This is the bottom of a flameproof enclosure that must hold 10.3 bar in its proof test. Only one is made a year.

Datum is the middle of the enclosure. Four walls of 12 mm plate stand on the floor; outside they measure 580 mm lengthwise and 480 mm across. Inside, a rib 15 mm thick runs lengthwise down the middle, and another runs across the middle; both are welded to floor and walls.

Underneath lie two tubes of the vehicle's frame, 40 mm wide, running lengthwise, 180 mm to one side of the middle and 220 mm to the other. They end 318 mm fore and aft. Each has a vertical passage for an M10 bolt 305 mm fore and aft, and these four bolts hold the whole enclosure, about 240 kg. It has to lift off without being opened. Any hole into the inside would be one more flame path to prove.

Pressure decides the plate. The ribs divide the inside into four bays of about 270 by 220 mm. A clamped bay of 12 mm plate sees 0.39 × 1.03 × 220² / 12² = 135 MPa. Without ribs the full 456 mm width would see about 580 MPa, well past yield. I take S355, which leaves something for the ribs' own bending.

The plate is laser-cut to 580 by 480 mm, flush with the walls, so that every seam can be reached from outside.

Four ears, 40 mm wide, reach 28 mm beyond the end walls and lie on the frame tubes. Their 11 mm holes are 15 mm outside the wall, so an M10 head clears it. The bolts never enter the sealed space, and the enclosure comes off with its lid on. The floor has no other hole: whatever stands inside must be welded to it.

The model, in build123d:

```python
"""Case floor, its underside on z = 0, x lengthwise. The origin is on the vehicle's middle line; the middle of the enclosure is at y = -70."""

import math
from build123d import *

CUT = Mode.SUBTRACT
SIDES = (-1, 1)
CLEAR = {3: 3.4, 4: 4.5, 5: 5.5, 6: 6.6, 8: 9, 10: 11, 12: 13.5}
CASE_X = 290
CASE_Y = (-310, 170)
CASE_T = 12
FLANGE_W = 28
BEARER_Y = (-250, 150)
CASE_FOOT_X = 305
BEARER_END = CASE_X + FLANGE_W


def polar(r, degrees):
    return Vector(r, 0, 0).rotate(Axis.Z, degrees)


def outline(corners):
    """The face inside a line drawn anticlockwise round points (x, y) and circles (x, y, r); r is negative in a hollow."""
    circles = [(Vector(c[0], c[1]), c[2] if len(c) > 2 else 0) for c in corners]
    pairs = list(zip(circles, circles[1:] + circles[:1]))
    normals = [math.degrees(math.atan2((b - a).Y, (b - a).X) - math.acos((ra - rb) / (b - a).length)) for (a, ra), (b, rb) in pairs]
    edges = []
    for ((a, ra), (b, rb)), before, after in zip(pairs, normals[-1:] + normals, normals):
        if ra:
            sweep = (after - before) % 360 - (360 if ra < 0 else 0)
            edges.append(Edge.make_three_point_arc(a + polar(ra, before), a + polar(ra, before + sweep / 2), a + polar(ra, after)))
        edges.append(Edge.make_line(a + polar(ra, after), b + polar(rb, after)))
    return Face(Wire(edges))


def holes(d, places):
    return [(d, tuple(p)[:2]) for p in places]


def plate(t, corners, *hole_sets):
    """A flat plate on z = 0 with round holes."""
    with BuildPart() as flat:
        with BuildSketch():
            add(outline(corners))
            for d, at in (hole for hole_set in hole_sets for hole in hole_set):
                with Locations(at):
                    Circle(d / 2, mode=CUT)
        extrude(amount=t)
    return flat.part


ear = lambda s, y: [(s * CASE_X, y - s * 20), (s * BEARER_END, y - s * 20), (s * BEARER_END, y + s * 20), (s * CASE_X, y + s * 20)]
corners = [(-CASE_X, CASE_Y[0]), (CASE_X, CASE_Y[0]), *ear(1, BEARER_Y[0]), *ear(1, BEARER_Y[1]), (CASE_X, CASE_Y[1]), (-CASE_X, CASE_Y[1]), *ear(-1, BEARER_Y[1]), *ear(-1, BEARER_Y[0])]

result = plate(CASE_T, list(dict.fromkeys(corners)), holes(CLEAR[10], [(s * CASE_FOOT_X, y) for s in SIDES for y in BEARER_Y]))
```
